A floor-finishing robot has a rectangular deck frame, 1,150 mm long outside, and this part is its long side; 300 are needed a year. Measured from its mid-length, outer face and underside, it rests on posts at ±560 mm and is joined to cross bearers at ±220 mm, which stand on uprights of their own. A hood frame stands on it at a height of 20 mm, flush with its outer face, and at each end it meets an end member of the same section in a closed square corner. The edge of the floor plate lies 33 mm in from the outer face and needs at least 12 mm of flat support. Two sleeves of 12 mm diameter pass upright through it at ±270 mm, 15 mm in from the outer face. It carries 800 N spread along its length, outdoors in cement slurry.

The height is given, so the width is the main choice. The floor's edge lies 33 mm in and tube corners are rounded by 3 mm, so a 50 mm wide tube leaves 14 mm of flat support. A 40 mm tube would leave 4.

I use 50 x 20 x 2 mm tube in S235, which welds easily to posts, bearers and sleeves and is powder coated afterwards. Over the longest span, 440 mm, the load bends it with about 17 N m. Even at the section weakened by the sleeve holes that is some 13 MPa, which leaves ample room for knocks.

Both ends are sawn at 45°, so the corners close without end caps. The sleeve holes are drilled through both walls in a jig, at 12.4 mm, which lets a 12 mm sleeve drop through two stacked tubes.

The part in CadQuery (millimetres):

```python
"""Deck rail, along X. The origin is the middle of the section at the first saw cut: mid-length is x = 550, the outer face y = -25, the underside z = -10."""

import cadquery as cq

TUBE_CORNER = 1.5
RAIL_TUBE = (50, 20, 2)
SQUARE_TUBE = (30, 30, 2)
BODY_X, BODY_Y = 575, 367  # half sizes of deck and hood
HOOD_SCREW_X, HOOD_SCREW_Y = 270, BODY_Y - SQUARE_TUBE[0] / 2
SLEEVE_HOLE = 12.4

width, height, wall = RAIL_TUBE
length = 2 * BODY_X - width  # between the mitres, on the centre line


def bar(width, height, radius):
    """A bar with rounded edges along X, long enough to be mitred at both ends."""
    return (
        cq.Workplane("YZ", origin=(-width, 0, 0))
        .rect(width, height)
        .extrude(length + 2 * width)
        .edges("|X")
        .fillet(radius)
    )


tube = bar(width, height, TUBE_CORNER * wall).cut(
    bar(width - 2 * wall, height - 2 * wall, (TUBE_CORNER - 1) * wall)
)

# 45 degree mitres, the outer face being the long one
mitres = (
    cq.Workplane("XY")
    .polyline([(-width, -width), (length + width, -width), (length - width, width), (width, width)])
    .close()
    .extrude(height, both=True)
)

# Through both walls, for the sleeves of the hood's screws.
sleeve_holes = (
    cq.Workplane("XY", origin=(length / 2, BODY_Y - width / 2 - HOOD_SCREW_Y, 0))
    .pushPoints([(-HOOD_SCREW_X, 0), (HOOD_SCREW_X, 0)])
    .circle(SLEEVE_HOLE / 2)
    .extrude(height, both=True)
)

result = tube.intersect(mitres).cut(sleeve_holes)
```
